This part takes 1,000 W from a processor's bare dies, 58 x 54 mm, into coolant. Take z = 0 at the middle of its chip face.

A copper body sits above. It has a recess for a plate of 72 x 76 mm, corners 4 mm, with its seat at z = 3.8. Inside that seat is a chamber 60.85 mm along x and 68 mm along y, with its roof at z = 8.05. Coolant, 25% propylene glycol at 1.5 l/min and 40 C, enters along one 60 mm side and leaves along the other, so it crosses in y. It needs an open space of about 6 mm at each side to spread out.

A 0.2 mm film on the dies costs 8 K, and their case may reach 75 C. The chamber is proof tested at 10.5 bar with nothing supporting the chip face. Yearly need: 20,000.

With 10 K of coolant rise and 8 K in the film, 17 K remain for the base and its fins. Copper, skived into 110 fins of 0.2 x 4 x 56 mm, gives about 0.049 m2 of wall. At about 5,000 W/m2K and 62% fin efficiency that costs 7 K, and the 4 mm of copper beneath costs another 3 K.

The gaps are 0.35 mm, because the tips get brazed to the roof and filler would wick into finer ones. That braze is needed: a 4 mm plate held only round its edge would see about 86 MPa at proof pressure, and soft copper yields near 60.

The rim is cut to 3.8 mm, 0.2 below the fin roots, in one operation with the tips. The tips end at z = 8.0, so the rim seats first and braze foil fills the last 0.05 mm. Only the fin pad stands above the rim, which leaves the skiving tool a clear run.

CAD program (FreeCAD, mm):

```python
"""Finned base. The chip face is z = 0."""

import FreeCAD as App
import Part
from FreeCAD import Vector

FIN_T, FIN_H, FIN_L, FIN_COUNT = 0.2, 4, 56, 110
FIN_GAP = 0.35  # the tips are brazed to the body, and filler would wick into a finer gap
BASE_L = 72
BASE_W = 76
BASE_T = 4
BASE_R = 4
BASE_RIM = 3.8
FIN_PITCH = FIN_T + FIN_GAP
PLINTH = (FIN_COUNT * FIN_PITCH, FIN_L + FIN_GAP)


def centred_box(length, width, height, x=0, z=0):
    return Part.makeBox(length, width, height, Vector(x - length / 2, -width / 2, z))


base = centred_box(BASE_L, BASE_W, BASE_RIM)
base = base.makeFillet(BASE_R, [e for e in base.Edges if e.BoundBox.ZLength > BASE_RIM / 2])
base = base.fuse(centred_box(*PLINTH, BASE_T))

fins = [
    centred_box(FIN_T, FIN_L, FIN_H, x=(i - (FIN_COUNT - 1) / 2) * FIN_PITCH, z=BASE_T)
    for i in range(FIN_COUNT)
]

result = base.multiFuse(fins).removeSplitter()
Part.show(result)
```
